- Keeps gear grease from creeping past a motor's mounting plate in a robot's forearm.
- It lies at the bottom of a 74 mm bore, on a flat shoulder with a 56 mm hole in the middle. The plate above it fills the bore.
- Four M4 screws on a 65 mm circle, at 45° to the axes, pass through and clamp it.
- The plate must sit 0.5 mm above the shoulder and stay square to it, as a pinion on the motor meshes above.
- Grease without pressure, 0 to 45 °C.
- Steel-rule dies at this shop don't hold webs of about 2 mm.
- 1,500 a year, plus spares for motor changes.

Rubber would let the plate tilt as the screws are tightened, and the pinion with it. Oil-proof paper hardly yields, so 0.5 mm sheet gives the height directly and still fills tool marks.

The ring is 73.6 mm outside, which leaves 0.2 mm all round so that it drops flat into the bore. Its 56 mm window matches the hole in the shoulder, so no loose edge hangs in the motor's way.

The 4.5 mm screw holes take up half of the 8.8 mm ring. They leave 2.05 mm of paper outside and 2.25 mm inside. A steel-rule die would be the usual choice for a gasket, but can't hold webs that fine here, so the piece is laser cut. That also needs no die for a small part.

CAD program (CadQuery, mm):

```python
"""Motor plate gasket."""

import math
import cadquery as cq

GASKET = 0.5  # oil-proof paper, drawn unsqueezed
CLEARANCE = {3: 3.4, 4: 4.5, 5: 5.5, 6: 6.6, 8: 9, 10: 11, 16: 18}


def polar(radius, angle, centre=(0, 0)):
    return centre[0] + radius * math.cos(math.radians(angle)), centre[1] + radius * math.sin(math.radians(angle))


def circle_of(count, across, start=0, centre=(0, 0)):
    return [polar(across / 2, start + 360 * k / count, centre) for k in range(count)]


J5_PLATE_D, J5_MOTOR_WAY = 74, 56
J5_PLATE_SPOTS = circle_of(4, 65, 45)
J5_PLATE_SCREW_SIZE = 4

spots = J5_PLATE_SPOTS
thick = GASKET

result = (
    cq.Workplane("XY")
    .circle(J5_PLATE_D / 2 - 0.2)
    .circle(J5_MOTOR_WAY / 2)
    .pushPoints(spots)
    .circle(CLEARANCE[J5_PLATE_SCREW_SIZE] / 2)
    .extrude(thick)
)
```
